Background: the gearmotor of a glider's buoyancy pump hangs from the end of a bearing housing by this part. Datum: the housing's end face on the screw's axis, positive toward the motor.

Requirements:
- Housing: 50 mm bore, 72 mm outside, four M4 threads on a 31 mm radius at 45° to the vertical.
- Gearhead: front face at +8 mm, 52 mm across, with a boss 32 mm across and 4 mm high, and four M5 threads 11 mm deep on a 20 mm radius, upright and level.
- A turning coupling, 26 mm across, reaches to -3 mm.
- Torque 15 N m, at most 18.5 N m; the motor weighs 1.5 kg and stands out 184 mm.
- Both shafts must line up without adjustment.
- A frame plate with a 72.4 mm hole slides over the part afterwards.
- Dry. 100 a year.

Alignment comes first, because the coupling is rigid. A 50 h6 pilot centres the part in the housing, and a 32 H7 recess centres the gearhead's boss. The recess and the pilot have one axis and are turned from 6061 in one clamping. Both fits are close because 0.1 mm of play in each would let the shafts stand 0.05 + 0.05 = 0.1 mm out of line, which bends them and loads their bearings at every turn. The housing's designer is asked to bore the housing to 50 H7, and the gearhead is ordered with an h7 boss. The play is then at most 0.041 mm at the pilot and 0.05 mm at the recess, so the shafts line up within (0.041 + 0.05) / 2 = 0.046 mm without adjustment.

The plate is 8 mm thick and 72 mm across, which the frame plate's hole still passes. The two screw circles work from opposite sides. The M5 heads lie on the pilot's face inside the housing's bore and stay 2.7 mm clear of the coupling. The M4 heads lie outside the gearhead with 1.5 mm to spare. The middle is open at 27 mm for the gearmotor's shaft.

At 18.5 N m each of the four M4 screws sees 18,500 / (4 x 31) = 150 N, which clamping friction carries. The M5 screws pass through 11 mm of metal, so a 20 mm screw takes 9 mm of thread.

The model, in CadQuery:

```python
"""Motor flange."""

import cadquery as cq

CLEAR = {2: 2.4, 2.5: 2.9, 3: 3.4, 4: 4.5, 5: 5.5, 6: 6.6}  # clearance holes

HUB_R = 36
MOTOR_FLANGE_T = 8
FLANGE_SCREWS, GEARHEAD_SCREWS = (31, 45, 360, 4), (20, 0, 360, 4)  # radius, first angle, span, count

t = MOTOR_FLANGE_T
# Pilot 50 h6 and recess 32 H7, drawn within their limits and turned in one clamping
plate = (
    cq.Workplane("XZ")
    .polyline([
        (13.5, -3), (24.5, -3), (24.995, -2.5), (24.995, 0),
        (HUB_R, 0), (HUB_R, t - 0.5), (HUB_R - 0.5, t),
        (16.5, t), (16.005, t - 0.5), (16.005, t - 4.5), (13.5, t - 4.5),
    ])
    .close()
    .revolve(360, (0, 0), (0, 1))
)
plate = (
    plate.copyWorkplane(cq.Workplane("XY", origin=(0, 0, t)))
    .polarArray(*FLANGE_SCREWS)
    .hole(CLEAR[4])
    .polarArray(*GEARHEAD_SCREWS)
    .hole(CLEAR[5])
)

result = plate
```
